The hoses to a loader's ram hang in an energy chain. Its fixed end needs an arm standing out from the carriage plate.

The chain end screws against a vertical face at right angles to the plate. Call that face x = 0, with the chain on its right. Its two M5 screws are 167 and 193 mm off the plate; call their height zero. The plate has two M6 threads at x = -40, at heights 13 and 35. A drive's adjusting screws overhead leave 55 mm above height zero.

The chain and its hoses weigh about 2 kg, and the carriage reaches 10 m/s² sideways. On hire sites people also grab the chain: the arm must stand 200 N sideways at 180 mm without bending for good. 120 a year, indoors with coolant about.

The grab decides the thickness. 200 N at 180 mm is 36 N m. A strip 60 mm wide and 6 mm thick has a section modulus of 360 mm³, so it sees 100 MPa, well under the 235 MPa of S235. At 3 mm it would see 400 MPa and stay bent. The chain's own 20 N moves the end by about 0.2 mm.

The part is therefore one 6 mm angle, laser-cut and bent once. Its leg is 212 mm long, enough for the outer M5 hole at 193 mm, and the chain's screws thread straight into it. Its foot is 54 mm long and runs away from the chain, so both M6 screws can be reached with the chain in place.

The 60 mm width reaches 45 mm above the chain's screws, 10 mm short of the drive. Powder coating keeps off the coolant.

CAD program (CadQuery, mm):

```python
"""Z chain bracket. Here x runs left, away from the chain, so the M6 holes lie at x = +40; y runs down from 15 mm above the chain's screws, and z off the plate."""

import cadquery as cq


def both(half, about=0):
    return (about - half, about + half)


CLEAR = {4: 4.5, 5: 5.5, 6: 6.6, 8: 9, 10: 11, 16: 17.5}
BEAM_D = 120
RAIL_T = 24
PLATE_T, PLATE_GAP = 20, 10
PLATE_BACK = -BEAM_D / 2 - RAIL_T - PLATE_GAP
PLATE_FRONT = PLATE_BACK - PLATE_T
CHAIN_SCREW_IN = 12
Z_CHAIN_INSIDE = 50
Z_CHAIN_Y = -294
Z_CHAIN_HOLE = Z_CHAIN_INSIDE / 2 - CHAIN_SCREW_IN

# A sheet bracket with one bend. Its holes are (distance from the heel, across, diameter)
t, width, foot, leg = 6, 60, 54, 212
foot_holes = [(40, y, CLEAR[6]) for y in (-20, 2)]
leg_holes = [(z, 15, 5) for z in both(Z_CHAIN_HOLE, PLATE_FRONT - Z_CHAIN_Y)]

# The sheet's section, bent at an inner radius of one thickness
bracket = (
    cq.Workplane("XZ")
    .moveTo(2 * t, 0)
    .lineTo(foot, 0)
    .lineTo(foot, t)
    .lineTo(2 * t, t)
    .tangentArcPoint((-t, t), relative=True)
    .lineTo(t, leg)
    .lineTo(0, leg)
    .lineTo(0, 2 * t)
    .tangentArcPoint((2 * t, -2 * t), relative=True)
    .close()
    .extrude(width / 2, both=True)
)

for x, y, d in foot_holes:
    bracket = bracket.cut(cq.Workplane("XY").center(x, y).circle(d / 2).extrude(t))
for z, y, d in leg_holes:
    bracket = bracket.cut(cq.Workplane("YZ").center(y, z).circle(d / 2).extrude(t))

result = bracket
```
